- Wooden blade of a toy screwdriver that really drives a toy bench's wooden bolts. One per bench, 20,000 a year.
- Datum: the handle's lower end.
- Handle: a 17 mm socket, 25 mm deep; joined for good.
- The tool hangs with its handle on a rack and its blade through an 18 mm hole. The bench top is 153 mm below the datum.
- Bolt heads: 24 mm across, with a slot 3 mm wide and 4 mm deep running right across.
- Twist up to 0.3 N m; 20 N sideways at the tip.
- Used by children from three years, in dry and damp rooms.

The slot rules the tip. I make it 2.5 mm thick, 0.5 under the slot, so it still enters after varnish and a damp summer. It is parallel for 4.5 mm: a wedge would ride up out of a 4 mm slot under twist, while this tip reaches the floor.

The blade is beech dowel of 16.9 mm, which glues into the 17 mm socket and passes the rack's hole. Keeping the full width at the tip spreads the twist along the slot. Even so, 0.3 N m gives about 300 / (0.3 x 16.9 x 2.5²) = 9.5 MPa of shear, and beech fails at roughly 12. It is the tool's weak point and needs a twist test.

Above the parallel part, two flats run out to the full round 32 mm from the tip, so there is no sudden step. The blade shows 72 mm. It is sawn to length, the flats are milled on an angle plate, then it is tumbled and varnished.

CAD program (CadQuery, mm):

```python
"""Screwdriver blade."""

import cadquery as cq

GLUE = 0.1  # a glued dowel is this much under its hole
PLAY = 0.5  # running fits in wood
SLOT_W, SLOT_H = 3, 4
BLADE_D, BLADE_L, BLADE_FLAT = 17, 72, 32
BLADE_TIP, BLADE_LAND = SLOT_W - PLAY, SLOT_H + PLAY  # the tip is parallel for the depth of a bolt's slot
BLADE_IN = 25

flat = (
    cq.Workplane("YZ")
    .polyline([
        (BLADE_TIP / 2, BLADE_LAND - BLADE_L),
        (BLADE_TIP / 2, -BLADE_L),
        (BLADE_D / 2, -BLADE_L),
        (BLADE_D / 2, BLADE_FLAT - BLADE_L),
    ])
    .close()
    .extrude(BLADE_D, both=True)
)

result = (
    cq.Workplane("XY", origin=(0, 0, -BLADE_L))
    .circle((BLADE_D - GLUE) / 2)
    .extrude(BLADE_IN + BLADE_L)
    .cut(flat)
    .cut(flat.mirror("XZ"))
)
```
